- End plate of a robot's welded arm, by which it joins a lift carriage. Datum: the centre of the carriage plate, which is 376 mm wide and 480 mm high.
- On the carriage plate the heads of 16 M8 screws stand out, 13 mm across and 8 mm high. They sit at 115 and 165 mm to each side, and 140 and 190 mm up and down.
- Four M10 heads, 16 mm across and 10 mm high, stand out there too, 64 mm to each side, 7.5 mm below and 17.5 mm above centre. An earth lug on the middle line reaches 192 mm below centre.
- A junction box, 182 mm wide over its flange, stands on the carriage 125 mm below centre and reaches into the arm. Cables pass as well.
- The arm's side walls meet the plate 149.5 mm from the middle.
- The joint must come apart and return to the same place.
- Load: 2.7 kN m bending downward, and half as much again as the lift starts.
- 30 a year.

The plate has to spread the arm's bending over a carriage face that is already full of screw heads. It is plasma cut from S235 to the carriage's own outline, 19.5 mm thick. After the arm is welded, its back is ground flat as the datum for the other seats.

Eight M12 screws sit 168 mm to each side, at 95 and 222 mm up and down. Their heads clear the arm's walls by 9.5 mm. If the plate tips about its lower edge, a top screw takes 1.8 kN, or 2.7 kN as the lift starts. Two 10 mm dowels at mid-height bring the arm back to its place.

Sixteen 16 mm holes swallow the M8 heads. The window is 190 x 390 mm: it passes the junction box with 4 mm a side, and leaves 12 mm of steel beside the nearest of those holes.

The part in build123d (millimetres):

```python
"""Arm root."""

from build123d import *

CLEAR = {4: 4.5, 5: 5.5, 6: 6.6, 8: 9, 10: 11, 12: 13.5, 16: 17.5, 20: 22}
SEAT_T = 19.5
RAIL_Y = 140
BLOCK_BOLTS = 25
BLOCK_AT = 165
CARRIAGE_W = 376
CARRIAGE_H = 480
ROOT_WINDOW = (190, 390)
ARM_BOLT_Y = 168
ARM_DOWEL = 10
BOTH = (-1, 1)


def corners(dx, dy, x=0, y=0):
    return [(x + i * dx, y + j * dy) for i in BOTH for j in BOTH]


BLOCK_SPOTS = corners(RAIL_Y, BLOCK_AT)
BLOCK_SCREWS = [p for x, y in BLOCK_SPOTS for p in corners(BLOCK_BOLTS, BLOCK_BOLTS, x, y)]
ARM_BOLTS, ARM_DOWELS = corners(ARM_BOLT_Y, 95) + corners(ARM_BOLT_Y, 222), [(i * ARM_BOLT_Y, 0) for i in BOTH]


def holes(points, d):
    with Locations(*points):
        Circle(d / 2, mode=Mode.SUBTRACT)


with BuildPart() as root:
    with BuildSketch():
        RectangleRounded(CARRIAGE_W, CARRIAGE_H, 3)
        RectangleRounded(*ROOT_WINDOW, 15, mode=Mode.SUBTRACT)
        holes(BLOCK_SCREWS, 16)
        holes(ARM_BOLTS, CLEAR[12])
        holes(ARM_DOWELS, ARM_DOWEL)
    extrude(amount=SEAT_T)

result = root.part
```
